The connector box on a robot's base has an opening in its top. Its lid must also carry the backup battery for the position encoders, so that both come out together for service.

1. The datum is the middle of the lid's screws. The opening is 62 mm by 118 mm about it.
2. The box has four M5 threads, 62 by 136 mm apart.
3. A casting boss rises 39 mm from the datum on one long side. The box ends 43 mm away on the other, and 76 mm away at each end.
4. A circuit board hangs below on four M3 standoffs, 48 by 54 mm apart, centred 24 mm toward one end. Their studs are 3 mm long.
5. A battery holder hangs on two M3 screws, 32 mm apart, 34 mm toward the other end.
6. Spatter and grinding dust fall on it.
7. Quantity: 400 a year.

The load is only a board and two cells, so the sheet's thickness follows from its threads. In 3.04 mm of S235 an M3 thread has six turns. The standoffs and holder therefore screw straight into the lid, without nuts on the outside, and their 3 mm studs don't stand out above it.

The blank is laser-cut to 81 by 152 mm with 6 mm corners. It ends flush with the box on three sides and stops 1 mm short of the boss on the fourth. It overlaps the opening by 7 mm on the boss side, 12 mm opposite and 17 mm at the ends, where the four 5.5 mm holes for the M5 screws lie.

The six M3 holes are tapped in a jig. Black paint protects the steel.

The model, in build123d:

```python
"""Box lid."""

import math
from build123d import *

CLEAR = {3: 3.4, 4: 4.5, 5: 5.5, 6: 6.6, 8: 9, 10: 11, 12: 13.5, 16: 18}
WAYS = {"+X": (1, 0, 0), "-X": (-1, 0, 0), "+Y": (0, 1, 0), "-Y": (0, -1, 0), "+Z": (0, 0, 1), "-Z": (0, 0, -1)}


def corners(du, dv, centre=(0, 0)):
    return [(centre[0] + i * du / 2, centre[1] + j * dv / 2) for i, j in ((1, 1), (-1, 1), (-1, -1), (1, -1))]


def moved(at, centre):
    return [(u + centre[0], v + centre[1]) for u, v in at]


BOX_X = -245
BOX_WIDTH = 152
LID_T, LID_X, LID_AT = 3.04, (BOX_X, -164), (-202, 0)
LID_SCREWS = corners(62, 136)
BOARD_AT = (0, -24)
BOARD_SCREWS = corners(48, 54)
HOLDER_AT = (0, 34)
HOLDER_SCREWS = [(-16, 0), (16, 0)]


def face(way, level, u=0, v=0):
    """The plane that looks along way, at level on that axis and at u, v on the other two."""
    origin = [u, v]
    origin.insert("XYZ".index(way[1]), level)
    return Plane(origin=origin, x_dir=(0, 1, 0) if way[1] == "X" else (1, 0, 0), z_dir=WAYS[way])


def places(way, level, at):
    return [face(way, level, *p).location for p in at]


def outline(points, radii=0, plane=Plane.XY):
    """A polygon, with one corner radius or with one for each corner that names it as a third number."""
    with BuildSketch(plane) as sketch:
        Polygon(*[p[:2] for p in points], align=None)
        for p in points:
            if r := p[2] if len(p) > 2 else radii:
                fillet(sketch.vertices().sort_by_distance((p[0], p[1], 0))[0], r)
    return sketch.sketch


def oblong(u0, u1, v0, v1, r=0):
    return [(u0, v0, r), (u1, v0, r), (u1, v1, r), (u0, v1, r)]


def prism(points, low, high, way="+Z", taper=0, mode=Mode.ADD, radii=0):
    """Extrudes an outline, given on the two other axes, from low to high on the axis of way; it narrows toward high."""
    plane = face({"X": "+X", "Y": "-Y", "Z": "+Z"}[way[1]], low)
    toward = Vector(WAYS["+" + way[1]]) * math.copysign(1, high - low)
    shape = outline(points, radii, plane)
    if not taper:
        return extrude(shape, abs(high - low), dir=toward, mode=mode)
    narrow = inset([(*p[:2], p[2] if len(p) > 2 else radii) for p in points], abs(high - low) * math.tan(math.radians(taper)))
    return loft([shape, outline(narrow, plane=plane).moved(Location(toward * abs(high - low)))], ruled=True, mode=mode)


def inset(points, by):
    """The outline drawn in all round; corner radii stay."""
    turn = math.copysign(1, sum(a[0] * b[1] - a[1] * b[0] for a, b in zip(points, points[1:] + points[:1])))
    drawn = []
    for before, p, after in zip(points[-1:] + points[:-1], points, points[1:] + points[:1]):
        a, b = [Vector(q[1] - r[1], r[0] - q[0]).normalized() * turn for q, r in ((before, p), (p, after))]
        shift = (a + b) * (by / (1 + a.dot(b)))
        drawn.append((p[0] + shift.X, p[1] + shift.Y, *p[2:]))
    return drawn


def bores(at, d, low, high, way="+Z"):
    with Locations(*places("+" + way[1], (low + high) / 2, at)):
        Cylinder(d / 2, abs(high - low), mode=Mode.SUBTRACT)


LID_TAPS = moved(BOARD_SCREWS, BOARD_AT) + moved(HOLDER_SCREWS, HOLDER_AT)

with BuildPart() as lid:
    prism(oblong(LID_X[0] - LID_AT[0], LID_X[1] - LID_AT[0], -BOX_WIDTH / 2, BOX_WIDTH / 2, 6), 0, LID_T)
    bores(LID_SCREWS, CLEAR[5], 0, LID_T)
    bores(LID_TAPS, 3, 0, LID_T)  # M3

result = lid.part
```
